A brushed motor with a knurled 2 mm shaft, 8 mm long, spins this part anticlockwise, seen from the motor, at 13,000 rpm to draw about 3.3 litres of filtered air a second through a robot vacuum cleaner, with 4 mN m to spare for it. Along the shaft from the motor's face, two screw heads on an 8.5 mm radius end at 3.65 mm, and a separate plastic ring with a 25 mm inlet, to be welded on by ultrasound, begins at 11.7 mm, with a lip outside a radius of 25.9 mm that reaches 0.6 mm back toward the motor, round the blades' ends; the volute's wall comes within 29.3 mm of the axis. 50,000 a year are needed.

At 13,000 rpm a radius of 27 mm gives a rim speed of 37 m/s and leaves 2.3 mm to the volute at its nearest. The stress from spinning is only about 1,050 × 37² = 1.4 MPa, so moulded ABS is strong enough, and a ring of the same plastic can be welded on. Blades that end flat against the ring have no ridge to melt first, which makes an ultrasonic weld patchy. Each blade therefore has a pointed ridge along its tip, 0.3 mm high and about 0.35 mm wide at its foot. The ring first stands on the ridges, where its 0.6 mm lip still reaches 0.3 mm round the blades' ends, and sinks onto the blades as they melt.

- **Disc:** 1.5 mm thick, and 0.55 mm clear of the motor's screw heads.
- **Blades:** seven, 6 mm high and curved backward. With that curve the power levels off at high flow, so the motor isn't overloaded when the bin is out.
- **Hub:** it reaches past the disc on both sides, for about 5 mm of grip. The bore is slightly under 2 mm and is pressed over the knurl, with a chamfer to start it.

The mould feeds it at the hub, so it fills evenly toward the rim and comes out nearly balanced.

CAD program (CadQuery, mm):

```python
"""Impeller. The motor's face lies above it, at z = 36.2, and the shaft points down."""

import math
import cadquery as cq

DRAFT = 1
PIN_GRIP = 0.025  # how far the bore is under the shaft's plain diameter; the knurl adds to the grip
MOTOR_SHAFT_D = 2
IMPELLER_R = 27
BLADES = 7
BLADE_Z = 24.5
BLADE_H = 6
RIDGE_H = 0.3  # on the blades' tips, as moulded; the weld melts it into the ring
SIDES = (1, -1)


def polar(r, degrees):
    return r * math.cos(math.radians(degrees)), r * math.sin(math.radians(degrees))


def blade_spine():
    """The middle line of a blade, which runs outward and clockwise."""
    points = polar(13.5, 0), polar(20.5, -34), polar(IMPELLER_R - 1.8, -62)
    return cq.Edge.makeThreePointArc(*[cq.Vector(*p) for p in points])


def blade():
    """A backward-curved blade for a fan that turns anticlockwise, seen from above, the motor's side."""
    spine = blade_spine()
    a, b = [
        [(spine.positionAt(t) + spine.tangentAt(t).cross(cq.Vector(0, 0, end * 0.7))).toTuple()[:2] for t in (0, 0.5, 1)]
        for end in SIDES
    ]
    return (
        cq.Workplane("XY", origin=(0, 0, back_z))
        .moveTo(*a[0])
        .threePointArc(a[1], a[2])
        .lineTo(*b[2])
        .threePointArc(b[1], b[0])
        .close()
        .extrude(-BLADE_H, taper=DRAFT)
    )


def ridge():
    """Melts first when the ring is welded on. Its point has 60 degrees, and it stops just short of the blade's ends."""
    spine, root = blade_spine(), 0.1  # root: how deep it starts within the blade
    center, r = spine.arcCenter(), spine.radius()
    outward = spine.positionAt(0.02) - center
    side = (RIDGE_H + root) * math.tan(math.radians(30))
    section = cq.Plane(origin=center, xDir=outward, normal=outward.cross(cq.Vector(0, 0, 1)))
    return (
        cq.Workplane(section)
        .polyline([(r - side, BLADE_Z + root), (r + side, BLADE_Z + root), (r, BLADE_Z - RIDGE_H)])
        .close()
        .revolve(math.degrees(0.96 * spine.Length() / r), (0, 0, 0), (0, -1, 0))
    )


back_z, bore = BLADE_Z + BLADE_H, (MOTOR_SHAFT_D - PIN_GRIP) / 2
mouth = MOTOR_SHAFT_D / 2 + 0.3  # radius of the lead-in at the bore's upper end

# back plate and hub
impeller = (
    cq.Workplane("XZ")
    .polyline([
        (bore, back_z + 3 - (mouth - bore)),
        (mouth, back_z + 3),
        (2.6, back_z + 3),
        (2.7, back_z + 1.5),
        (IMPELLER_R, back_z + 1.5),
        (IMPELLER_R, back_z),
        (3.6, back_z),
        (2.4, back_z - 3),
        (bore, back_z - 3),
    ])
    .close()
    .revolve(360, (0, 0, 0), (0, 1, 0))
)
impeller = (
    impeller.edges("%CIRCLE")
    .filter(lambda e: round(e.radius(), 3) in (2.7, 3.6))
    .fillet(0.75)
)

# blades
vane = blade().union(ridge())
for k in range(BLADES):
    impeller = impeller.union(vane.rotate((0, 0, 0), (0, 0, 1), k * 360 / BLADES))

# the blades' roots
impeller = (
    impeller.edges()
    .filter(lambda e: abs(e.Center().z - back_z) < 0.01 and math.hypot(e.Center().x, e.Center().y) > 10)
    .fillet(0.75)
)

result = impeller
```
